This bracket holds a gear motor and an idler gear in a drone's nose, so that they mesh with a wheel on the camera's pivot. In mm: x from the centreline, others from the pivot.
- Gear motor: ø6 × 19, lying along x, front face at x 8.1, shaft ø2 outward; axis 23.2 behind, 1.0 below. Reaction 3 mN m.
- Idler: acetal, bore ø2.8, hub from x 9.25 to 11.15, teeth from x 9.25 to 10.45; axis 12.7 behind, 3.4 below. It turns freely and loads its bearing with about 2.5 N.
- Tray: two upright ribs 1 thick, 17.0 and 22.2 behind, each notched from x 8.07 to 9.13 with the floor 14.0 below.
- Tray post: cored ø0.9, at x 5.6, 17.0 behind, top 9.9 below.
- The back of the camera's head sweeps up to 10.5 round the pivot.
- Assembly is from above; 200,000 a year.

Mesh depends on two axes, so one injection moulding holds both. A 1 mm plate drops into the notches of the two ribs, and a 4.1 mm tongue enters between them. These set its place. The foot is only a fork round one screw and cannot pull the plate out of line.

The motor presses into a sleeve 5.5 mm long. Only the last 2.5 mm grips, at 5.9 mm with 0/−0.08; the rest guides the motor in. Gripping a 6 mm can stretches the ring by up to 3%. PA6 stands that for years, where ABS would risk cracking.

The idler runs on a 2.7 mm stub cored for a retaining screw, with 0.9 mm of wall. With 2.5 N acting 0.65 mm from the shoulder, it sees less than 1 MPa. Round the stub the plate has a radius of only 2 mm, which keeps it clear of the camera's head.

CAD program (build123d, mm):

```python
"""Gear case. Holds the gear motor and the idler's stub. Its z is the drone's x, from the centreline; its x runs to the rear and its y up, with the camera's pivot at x -46, y 34.5."""

import math
from build123d import *

WALL = 1.0
SLIM_WALL = 0.85
LEAD_IN = 0.3  # chamfer on what enters a bore or seat
DRAFT = 0.7
PILOT = 0.9
CLEAR = 1.4
PIVOT_Y = -46
PIVOT_Z = 34.5
MODULE = 0.4
MESH_IN = 0.05  # the axles stand closer by half the bores' play, which the teeth push apart
PINION_TEETH, IDLER_TEETH, OUTPUT_TEETH = 12, 42, 24
GEAR_X = 9.25
GEAR_PLAY = 0.1
STUB_D = 2.7
IDLER_HUB_L = 1.9
TILT_MOTOR_D = 6
TILT_SHAFT_D = 2
CASE_X, SLEEVE_L, SLEEVE_BORE, SLEEVE_LAND, WEB_R = 8.1, 5.5, 5.9, 2.5, 2
IDLER_ANGLE, MOTOR_ANGLE = -15, 13
LUG_SCREW, LUG_Z, LUG_T, LUG_W = (5.6, -29), 24.6, 1.2, 4
NOTCH_RIBS = (-29, -23.8)
NOTCH_FLOOR_Z = 20.5
TONGUE_H = 1.5


def polar(r, angle, about=(0, 0)):
    return about[0] + r * math.cos(math.radians(angle)), about[1] + r * math.sin(math.radians(angle))


def tan(angle):
    return math.tan(math.radians(angle))


IDLER_AT = polar(MODULE * (OUTPUT_TEETH + IDLER_TEETH) / 2 - MESH_IN, IDLER_ANGLE, (PIVOT_Y, PIVOT_Z))
MOTOR_AT = polar(MODULE * (IDLER_TEETH + PINION_TEETH) / 2 - MESH_IN, MOTOR_ANGLE, IDLER_AT)
STUB_END_X = GEAR_X + IDLER_HUB_L + GEAR_PLAY


def between(lower, z0, upper, z1):
    """A ruled solid from one polygon at z0 to another at z1."""
    return Solid.make_loft([Wire.make_polygon([(x, y, z) for x, y in points]) for points, z in ((lower, z0), (upper, z1))], True)


def block(x0, x1, y0, y1, root, end, draft=0.0):
    """A rib or pocket of these sizes at its free end, growing by the draft toward its root."""
    corners = lambda g: [(min(x0, x1) - g, min(y0, y1) - g), (max(x0, x1) + g, min(y0, y1) - g), (max(x0, x1) + g, max(y0, y1) + g), (min(x0, x1) - g, max(y0, y1) + g)]
    return between(corners(abs(end - root) * tan(draft)), root, corners(0), end)


def peg(at, d, root, end, draft=0.0):
    """A boss or hole of diameter d at its free end, growing by the draft toward its root."""
    plane, height = Plane((*at, root), x_dir=(1, 0, 0), z_dir=(0, 0, end - root)), abs(end - root)
    return Solid.make_cone(d / 2 + height * tan(draft), d / 2, height, plane) if draft else Solid.make_cylinder(d / 2, height, plane)


def flare(at, d, mouth, depth):
    """The lead-in of a bore of diameter d; depth has the sign of the way in."""
    return peg(at, d - 0.1, mouth - math.copysign(0.1, depth), mouth + depth + math.copysign(0.05, depth), 45)


def turned(points):
    """An outline (r, z) turned about z."""
    return Solid.revolve(Face(Wire.make_polygon([(r, 0, z) for r, z in points])), 360, Axis.Z)


outer, (front, rear) = CASE_X + WALL, NOTCH_RIBS
with BuildPart() as case:
    with BuildSketch(Plane.XY.offset(CASE_X)):
        Polygon((front - WEB_R, NOTCH_FLOOR_Z), (rear + WEB_R, NOTCH_FLOOR_Z), polar(TILT_MOTOR_D / 2, 0, MOTOR_AT), polar(TILT_MOTOR_D / 2, 110, MOTOR_AT),
                polar(WEB_R - 0.1, 110, IDLER_AT), polar(WEB_R - 0.1, 200, IDLER_AT), align=None)
        tongue = [(rear - WALL / 2 - 0.05, NOTCH_FLOOR_Z + 0.1), (front + WALL / 2 + 0.05, NOTCH_FLOOR_Z + 0.1), (front + WALL / 2 + 0.05, NOTCH_FLOOR_Z - TONGUE_H + 2 * LEAD_IN),
                  (front + WALL / 2 + LEAD_IN, NOTCH_FLOOR_Z - TONGUE_H), (rear - WALL / 2 - LEAD_IN, NOTCH_FLOOR_Z - TONGUE_H), (rear - WALL / 2 - 0.05, NOTCH_FLOOR_Z - TONGUE_H + 2 * LEAD_IN)]
        Polygon(*tongue, align=None)  # enters between the tray's two ribs
        with Locations(MOTOR_AT):
            Circle(TILT_MOTOR_D / 2 + SLIM_WALL + 0.15)
        with Locations(IDLER_AT):
            Circle(WEB_R)
    extrude(amount=WALL)
    add(peg(MOTOR_AT, TILT_MOTOR_D + 2 * SLIM_WALL, CASE_X, CASE_X - SLEEVE_L, DRAFT))
    add(turned([(0, outer), (WEB_R - 0.1, outer), (WEB_R - 0.1, GEAR_X - 0.05), (STUB_D / 2, GEAR_X - 0.05), (STUB_D / 2, STUB_END_X - 0.15),
                (STUB_D / 2 - 0.15, STUB_END_X), (0, STUB_END_X)]).translate((*IDLER_AT, 0)))
    add(block(LUG_SCREW[1] - LUG_W / 2, LUG_SCREW[1] + LUG_W / 2, LUG_Z, LUG_Z + LUG_T, CASE_X + 0.5, LUG_SCREW[0] - 1.2))
    with BuildSketch(Plane.XZ.offset(-LUG_Z)):  # the foot is a fork round its screw
        SlotCenterPoint((LUG_SCREW[1], LUG_SCREW[0] - 1), (LUG_SCREW[1], LUG_SCREW[0]), CLEAR)
    extrude(amount=2, both=True, mode=Mode.SUBTRACT)
    add([peg(MOTOR_AT, SLEEVE_BORE, CASE_X - SLEEVE_L, CASE_X), peg(MOTOR_AT, TILT_MOTOR_D + 0.04, CASE_X - SLEEVE_L - 1, CASE_X - SLEEVE_LAND, DRAFT),
         flare(MOTOR_AT, TILT_MOTOR_D + 0.1, CASE_X - SLEEVE_L, 0.2), peg(MOTOR_AT, TILT_SHAFT_D + 0.6, 0, STUB_END_X), peg(IDLER_AT, PILOT, 0, STUB_END_X + 1)], mode=Mode.SUBTRACT)

result = case.part
```
